Our battery module holds two rows of eleven prismatic LiFePO4 cells. Each row is pressed together between end plates and held by steel bands. We need the pad that goes into each of the ten gaps in a row.

The cells' broad faces are 148 mm wide and 120 mm high. Each cell is 38 mm thick, and they stand at a 40 mm pitch once the row is banded. The row should then be pressed with about 2.6 kN, spread evenly over the faces. The cells grow thicker with charge and age, and the pads must give way to that for the module's life. A film tray lies directly under the cells and a plastic carrier directly on top, so nothing may stand out there. The cells are stacked by hand, one pad after each. Volume is 2,000,000 pads a year.

Cells that swell need a spring between them. A rigid spacer would pass all of the growth on to the bands. I use microcellular polyurethane foam, which presses evenly over the whole face.

The gap is 40 - 38 = 2 mm. A pad 3 mm thick is squeezed by a third to fit it, and then presses with about 0.15 MPa. Over 119 x 148 mm that gives 2.6 kN, the force asked for. How the force rises as the cells age is still to be tested.

The pad covers the cell's full 148 mm width. Its height is 119 mm, which leaves 0.5 mm at top and bottom, so a pad stuck on slightly off doesn't stand out under the carrier or over the tray.

A plain rectangle with 2 mm corners is cut from sheet on a steel-rule die, with little waste. That matters at two million a year.

The model, in FreeCAD:

```python
"""Cell pad."""

import FreeCAD as App
import Part
from FreeCAD import Vector

cell_w = 148
cell_h = 120
pad_t = 3


def flat(size, r, t):
    """A rounded rectangle of sheet."""
    w, h = size
    sheet = Part.makeBox(w, h, t, Vector(-w / 2, -h / 2, 0))
    corners = [
        e for e in sheet.Edges
        if e.BoundBox.ZLength > t / 2
    ]
    return sheet.makeFillet(r, corners)


cell_pad = dict(size=(cell_h - 1, cell_w), r=2, t=pad_t)

result = flat(**cell_pad)
Part.show(result)
```
